The front half of the red cladding on a stacker's steering arm. It hides a 30 mm square steel tube, and hands and gloves rub on it all day.

Heights are from its lower seam, depths from the tube's axis.

- Below it, another cover ends at the seam: 80 wide, its front 33 ahead.
- Above it, at 304, a cast handle begins: 82 wide, its front 31 ahead.
- The rear half meets it along a straight joint 5 ahead of the axis.
- Two M6 screws come from behind, through the rear half and the tube, at 108 and 178.
- Outsides must run on flush, without sharp edges.
- It comes off for repair many times, so threads must last.
- 200 a year.

A shell 304 mm long with a smoothly changing section suits injection moulding in ABS, coloured through so that scratches stay red. To keep the tool simple at 200 a year, the whole part pulls straight forward off the joint: no slides, 0.8 degrees of draft on sides, ends and bosses.

The wall is 2.5 mm throughout. The section is a shallow U, about 80 wide, with 13 mm corner radii for the hands. Its front swells to 41 mm ahead of the axis in the lower half, and meets the neighbours at 33 and 31.

Two bosses reach back to the tube's front face, 15 mm ahead of the axis, so the screws pull the shell against steel and don't bend its wall. Each boss is 14 mm across and has an 8 mm hole, 10 deep, for a heat-set M6 insert; threads cut in ABS would strip after a few repairs. Common M6 inserts need 8 mm, so a 7 mm hole would be 1 mm too small; 8 mm leaves 3 mm of boss around it. The front shows no screws.

CAD program (CadQuery, mm):

```python
"""Upper arm cover. z runs up the tube's axis, with the lower seam at z = 12; y runs to the rear."""

import math
import cadquery as cq

ARM_ROWS = [(-169, 42, -3, 48), (-80, 41, -21, 38), (12, 40, -33, 27), (100, 40, -41, 21), (200, 40, -40, 21), (316, 41, -31, 27)]  # along the arm: half width, front, back
ARM_SEAM = 12
ARM_WALL = 2.5
SPINE = 30
UPPER_PARTING = -5
UPPER_SCREW_Z = (120, 190)
MOULD_DRAFT = 0.8
INSERT_BOSS = 14


def smooth(rows, steps):
    """Rows of numbers on a curve through the given ones, with so many steps between each two."""
    out = []
    for k in range(len(rows) - 1):
        before, a, b, after = rows[max(k - 1, 0)], rows[k], rows[k + 1], rows[min(k + 2, len(rows) - 1)]
        for i in range(steps):
            t = i / steps
            row = []
            for p, q, r, s in zip(before, a, b, after):
                lead, run, trail = (q - p) if k else r - q, r - q, (s - r) if k < len(rows) - 2 else r - q
                m0, m1 = (2 * u * run / (u + run) if u * run > 0 else 0 for u in (lead, trail))
                row.append(q + t * m0 + t * t * (3 * run - 2 * m0 - m1) + t ** 3 * (m0 + m1 - 2 * run))
            out.append(row)
    return out + [list(rows[-1])]


SLANT = math.tan(math.radians(MOULD_DRAFT))


def arm_row(z):
    return min(smooth(ARM_ROWS, 60), key=lambda row: abs(row[0] - z))[1:]


def arm_body(low, high, parting, wall=0.0):
    """The arm's outside before a parting, or with a wall the room inside."""
    draft = math.radians(MOULD_DRAFT)
    radius = 13 - wall
    reach = radius / math.tan((math.pi / 2 + draft) / 2)  # from a corner to the ends of its arc
    sections = []
    for k in range(7):
        z = low + (high - low) * k / 6
        half, front, _ = arm_row(z)
        half, face = half - wall, front + wall
        corner = half - SLANT * (parting - face)
        side_x, side_y = corner + reach * math.sin(draft), face + reach * math.cos(draft)
        sections.append(
            cq.Workplane("XY", origin=(0, 0, z))
            .moveTo(half, parting)
            .lineTo(side_x, side_y)
            .tangentArcPoint((corner - reach, face), relative=False)
            .lineTo(reach - corner, face)
            .tangentArcPoint((-side_x, side_y), relative=False)
            .lineTo(-half, parting)
            .close()
            .val()
        )
    return cq.Workplane(obj=cq.Solid.makeLoft(sections))


def arm_outside(low, high, parting):
    far = parting - 70
    ends = (
        cq.Workplane("YZ")
        .polyline([(parting + 1, low - SLANT), (far, low + 70 * SLANT), (far, high - 70 * SLANT), (parting + 1, high + SLANT)])
        .close()
        .extrude(60, both=True)
    )
    return arm_body(low, high, parting).intersect(ends)  # draft on its ends


def add_screw_boss(shell, z, seat, face):
    """A boss from its seat out to the shell's face: it takes a heat-set insert M6."""
    reach, outside = face - seat - ARM_WALL / 2, INSERT_BOSS / 2
    start, way = cq.Vector(0, -seat, z), cq.Vector(0, -1, 0)
    boss = cq.Solid.makeCone(outside, outside + SLANT * reach, reach, start, way)
    socket = cq.Workplane("XZ", origin=(0, -seat, z)).circle(8 / 2).extrude(10)  # common M6 inserts need 8 mm
    pilot = cq.Solid.makeCone(3.4, 3.1, reach - ARM_WALL / 2, start, way)
    return shell.union(cq.Workplane(obj=boss)).cut(socket).cut(cq.Workplane(obj=pilot))


UPPER_COVER = (ARM_SEAM, ARM_ROWS[-1][0])

result = arm_outside(*UPPER_COVER, UPPER_PARTING).cut(arm_body(*UPPER_COVER, UPPER_PARTING, ARM_WALL))
for screw_z in UPPER_SCREW_Z:
    result = add_screw_boss(result, screw_z, SPINE / 2, abs(arm_row(screw_z)[1]))
```
